Six push buttons that free a robot's brakes end in 13 mm holes of a flat steel cover, and washer splashes and glass dust must stay out while a fingertip can still press them. From the middle of the row the buttons sit at 15, 40 and 65 mm to each side; a rigid guard plate of 180 × 26 mm, with 15 mm holes over the buttons, is held over them by M4 screws at −82, 0 and 82 mm. Whatever seals the buttons lies between cover and guard, and 2,500 robots a year need one set.

One strip under the whole guard seals all six buttons and leaves no small caps to lose. I give it the guard's outline, 180 × 26 mm with 5 mm corners, so it is clamped everywhere except over the buttons.

Silicone stays soft in the cold and gives under a fingertip at 1 mm thickness. The screws squeeze it to about 0.85 mm, which is enough to seal between two flat plates. Round each 15 mm guard hole at least 5 mm of clamped rubber remains.

The only openings are three 4.5 mm holes for the screws, and each lies more than 5 mm from the nearest button hole. A flat shape with round holes needs only a steel-rule die, with no mould.

CAD program (build123d, mm):

```python
"""Button membrane."""

from collections import namedtuple
from math import acos, radians, sin, tan
from build123d import *

LEAD_IN = 0.8
RUN_IN = 3
PITCH = {3: 0.5, 4: 0.7, 5: 0.8, 6: 1, 8: 1.25, 10: 1.5, 12: 1.75, 16: 2, 20: 2.5, 24: 3, 36: 3}
CLEAR = {3: 3.4, 4: 4.5, 5: 5.5, 6: 6.6, 8: 9, 10: 11, 12: 13.5, 16: 17.5, 20: 22, 24: 28}
DRILL_POINT = 140
MEMBRANE_T = 1
BUTTON_GUARD_SIZE = (180, 26, 6)
X, Y, Z, ORIGIN = Vector(1, 0, 0), Vector(0, 1, 0), Vector(0, 0, 1), Vector(0, 0, 0)


def facing(way, at=ORIGIN):
    """The work plane at a point that looks this way."""
    return Plane(at, x_dir=X if abs(way.X) < 1e-9 else Y if abs(way.Y) < 1e-9 else Z, z_dir=way)


def corners(points):
    """Start, middle and end of the arc at each corner (u, v, radius); a sharp corner is one point."""
    out = []
    for before, here, after in zip(points[-1:] + points[:-1], points, points[1:] + points[:1]):
        p = Vector(*here[:2])
        if len(here) < 3 or not here[2]:
            out.append([p])
            continue
        a, b = (Vector(*before[:2]) - p).normalized(), (Vector(*after[:2]) - p).normalized()
        half, r = acos(a.dot(b)) / 2, here[2]
        out.append([p + a * (r / tan(half)), p + (a + b).normalized() * (r / sin(half) - r), p + b * (r / tan(half))])
    return out


def contour(points):
    turns, edges = corners(list(points)), []
    for here, after in zip(turns, turns[1:] + turns[:1]):
        if len(here) == 3:
            edges.append(Edge.make_three_point_arc(*here))
        if (after[0] - here[-1]).length > 1e-6:
            edges.append(Edge.make_line(here[-1], after[0]))
    return Wire(edges)


def outline(points):
    """A sketch from corners (u, v) or (u, v, radius)."""
    face = Face(contour(points))
    return face if face.normal_at().Z > 0 else Face(contour(points[::-1]))


def oblong(u0, u1, v0, v1, r=0):
    return [(u0, v0, r), (u1, v0, r), (u1, v1, r), (u0, v1, r)]


def spun(profile, way=Z, at=ORIGIN):
    """A half section (r, z) revolved about an axis."""
    return facing(way, at) * Solid.revolve(Plane.XZ * outline(profile), 360, Axis.Z)


def rod(d, way, at, length):
    return Solid.make_cylinder(d / 2, length, facing(way, at))


def annulus(bore, d, z0, z1):
    return [(bore / 2, z0), (d / 2, z0), (d / 2, z1), (bore / 2, z1)]


def take(*shapes):
    add(list(shapes), mode=Mode.SUBTRACT)


def point_length(d, angle=DRILL_POINT):
    return d / 2 / tan(radians(angle / 2))


def cut_section(c):
    r = c.d / 2
    if c.kind == "face":
        return annulus(c.more, c.d, 0, c.depth)
    if c.kind == "spigot":
        return annulus(c.d, c.more, -c.depth, 0.5)
    if c.kind == "cove":
        return [(r, -c.depth, c.more), (3 * r, -c.depth), (3 * r, 0), (r, 0)]
    if c.kind in ("bore", "gap"):
        return annulus(0, c.d, -c.depth, 0.5 * (c.kind == "bore"))
    if c.kind == "seat":
        return [(0, -c.depth), (r, -c.depth), (r, -LEAD_IN), (r + LEAD_IN + 0.2, 0.2), (0, 0.2)]
    if c.kind == "drill":
        return [(0, -c.depth - point_length(c.d, c.more)), (r, -c.depth), (r, RUN_IN), (0, RUN_IN)]
    core, deep, point = (c.d - PITCH[c.d], c.more, DRILL_POINT) if c.kind == "tap" else (c.d - 0.3, c.depth + (c.more == DRILL_POINT), c.more)
    return [(0, -deep - point_length(core, point)), (core / 2, -deep), (core / 2, -c.depth), (r, -c.depth), (r, RUN_IN), (0, RUN_IN)]


def tracks(path, way, r):
    """The faces that a round cutter sweeps along a path."""
    return (Sketch() + [Plane(a, x_dir=b - a, z_dir=way) * outline(oblong(-r, (b - a).length + r, -r, r, r)) for a, b in zip(path, path[1:])]).faces()


def machine(cuts):
    """Takes the machined features off the piece that is being built."""
    chips = []
    for c in cuts:
        if c.kind == "skim":
            chips += [Solid.extrude(face, c.way * c.depth) for face in tracks(c.at, c.way, c.d / 2)]
        else:
            chips += [spun(cut_section(c), c.way, p) for p in c.at]
    if chips:
        take(*chips)


Flat = namedtuple("Flat", "rim t holes windows", defaults=[()])  # holes: (x, y, diameter); windows: outlines


def centred(size, r=0):
    return oblong(-size[0] / 2, size[0] / 2, -size[1] / 2, size[1] / 2, r)


def holes_at(places, d):
    return [(p.X, p.Y, d) for p in places]


BUTTON_SCREWS = [X * x for x in (-82, 0, 82)]
BUTTON_MEMBRANE = Flat(centred(BUTTON_GUARD_SIZE, 5), MEMBRANE_T, holes_at(BUTTON_SCREWS, CLEAR[4]))
flat = BUTTON_MEMBRANE
cuts = ()

with BuildPart() as piece:
    extrude(outline(flat.rim), flat.t)
    if flat.holes:
        take(*[rod(d, Z, Vector(x, y), flat.t) for x, y, d in flat.holes])
    for window in flat.windows:
        extrude(outline(window), flat.t, mode=Mode.SUBTRACT)
    machine(cuts)

result = piece.part
```
